Carries the infrared obstacle sensor above a toy quadcopter's back. Datum: the head's upright axis, z from the floor.

- Foot: stands on the chassis roof at z 40.5, between two ribs 16.6 mm apart. Fixings come from below at y ±5.2, through 0.9 mm of roof, with 5 mm screws. A 1.6 mm pin stands at (5, 5.6).
- It passes a hole in the foam body, 16.8 mm square at z 43 and 17.0 at z 48, where the foam ends.
- Sensor board: 24.6 mm square, underside z 65, holes for 1.4 mm screws at (9.8, 9.8) and (−9.8, −9.8), a 1.8 mm locating hole at (−9.8, 9.8).
- Four lamps look outward at z 69, in sleeves 3.5 mm across, over a cockpit 54 mm high.
- Lid: meets it at z 69, 31.6 mm square. Two 7 mm screws hold it: they come from below at z 63, pass this part and the board's two screw holes, and bite in the lid.
- A three-wire lead runs down inside, with spare length folded in.
- Rotor openings start 22.5 mm to each side.
- Upside-down landings; 100,000 a year.

The lamps must look over the cockpit, yet the head may not shade the rotors. So a shallow tray sits on a slim hollow neck, in one PP moulding with 0.75 mm walls. PP gives a little in an upside-down landing, and the thin walls keep weight low above the craft.

The tray is 31.6 mm square and stays 6.7 mm clear of the rotor openings at its sides. The neck tapers from 17 mm to 16.2 mm at the foot. That is draft for the tool, and it also leads the foot between the chassis ribs.

The lower halves of four 3.6 mm windows are cut into the rim at z 69. With the seam through the lamps' axes, the windows need no side slides.

Seats at z 65 carry the board, and one pin lets it sit one way only. Two bosses in the foot take the screws. A 12 × 6 mm opening between them passes the lead, and the hollow neck stores its slack. A 1.8 mm hole fits the chassis pin.

CAD program (CadQuery, mm):

```python
"""Head base."""

import math
import cadquery as cq

THIN_WALL = 0.75
INSIDE_R = 0.3
DRAFT = 1
PILOT_D = 1.1
SCREW_HOLE_D = 1.6
BOSS_D = 3.1
ROOF_TOP = 40.5
HEAD_W = 31.6
HEAD_R = 3.6
HEAD_Z = 63
HEAD_SEAM = 69
NECK_W, NECK_R = 17, 2
NECK_SCREW_Y, LEAD_HOLE = 5.2, (12, 6)
NECK_KEY_AT, BOARD_KEY_AT, KEY_D, KEY_PLAY = (5, 5.6), (-9.8, 9.8), 1.6, 0.2  # two pins let head and sensor board seat one way only
WINDOW_D = 3.6
HEAD_SCREWS = [(9.8, 9.8), (-9.8, -9.8)]
SENSOR_Z = 65


def lean(height, draft=DRAFT):
    return abs(height) * math.tan(math.radians(draft))


def rounded(w, l, r):
    return cq.Sketch().rect(w, l).vertices().fillet(r)


def slab(w, l, r, z0, z1, at=(0, 0), draft=DRAFT):
    """A rounded block, w x l at z0, that narrows by its draft toward z1."""
    inset = lean(z1 - z0, draft)
    end = rounded(w - 2 * inset, l - 2 * inset, max(r - inset, 0.1))
    return (
        cq.Workplane("XY", origin=(*at, z0))
        .placeSketch(rounded(w, l, r), end.moved(cq.Location(cq.Vector(0, 0, z1 - z0))))
        .loft(ruled=True)
    )


def pocket(w, l, r, z0, z1, at=(0, 0), draft=DRAFT):
    """A slab that is rounded at z1, to hollow a moulding."""
    return slab(w, l, r, z0, z1, at, draft).edges(">Z" if z1 > z0 else "<Z").fillet(INSIDE_R)


def peg(d, z0, z1, at=(0, 0), draft=DRAFT):
    """A round post, d across at z0, that narrows by its draft toward z1."""
    base = cq.Vector(*at, z0), cq.Vector(0, 0, 1 if z1 > z0 else -1)
    if not draft:
        return cq.Workplane(obj=cq.Solid.makeCylinder(d / 2, abs(z1 - z0), *base))
    return cq.Workplane(obj=cq.Solid.makeCone(d / 2, d / 2 - lean(z1 - z0, draft), abs(z1 - z0), *base))


floor, foot = HEAD_Z + THIN_WALL, ROOF_TOP + THIN_WALL
base = (
    slab(HEAD_W, HEAD_W, HEAD_R, HEAD_SEAM, HEAD_Z)
    .edges("<Z")
    .fillet(0.6)
    .union(slab(NECK_W, NECK_W, NECK_R, HEAD_Z, ROOF_TOP))
    .cut(pocket(HEAD_W - 2 * THIN_WALL, HEAD_W - 2 * THIN_WALL, HEAD_R - THIN_WALL, HEAD_SEAM, floor))
    .cut(pocket(NECK_W - 2 * THIN_WALL, NECK_W - 2 * THIN_WALL, NECK_R - THIN_WALL, floor, foot))
)
for plane in ("XZ", "YZ"):
    windows = cq.Workplane(plane, origin=(0, 0, HEAD_SEAM)).circle(WINDOW_D / 2).extrude(HEAD_W / 2 + 1, both=True)
    base = base.cut(windows)

# Seats and key of the board, bosses and keyhole of the neck
for x, y in HEAD_SCREWS:
    base = (
        base.union(peg(BOSS_D + 0.4, floor, SENSOR_Z, (x, y)))
        .union(peg(KEY_D + 0.8, floor, SENSOR_Z, (-x, y)))
        .cut(peg(SCREW_HOLE_D, HEAD_Z, SENSOR_Z, (x, y), 0))
    )
base = base.union(peg(KEY_D, SENSOR_Z, SENSOR_Z + 2, BOARD_KEY_AT, 3))
for side in (1, -1):
    base = base.union(slab(BOSS_D, 4.2, 1, foot, foot + 3.8, (0, side * (NECK_SCREW_Y + 0.55))))
    base = base.cut(peg(PILOT_D, ROOF_TOP, foot + 3.8, (0, side * NECK_SCREW_Y), 0))

roof = cq.Workplane("XY", origin=(0, 0, ROOF_TOP))
base = base.cut(roof.placeSketch(rounded(*LEAD_HOLE, 1)).extrude(THIN_WALL))
base = base.cut(peg(KEY_D + KEY_PLAY, ROOF_TOP, foot, NECK_KEY_AT, 0))

result = base
```
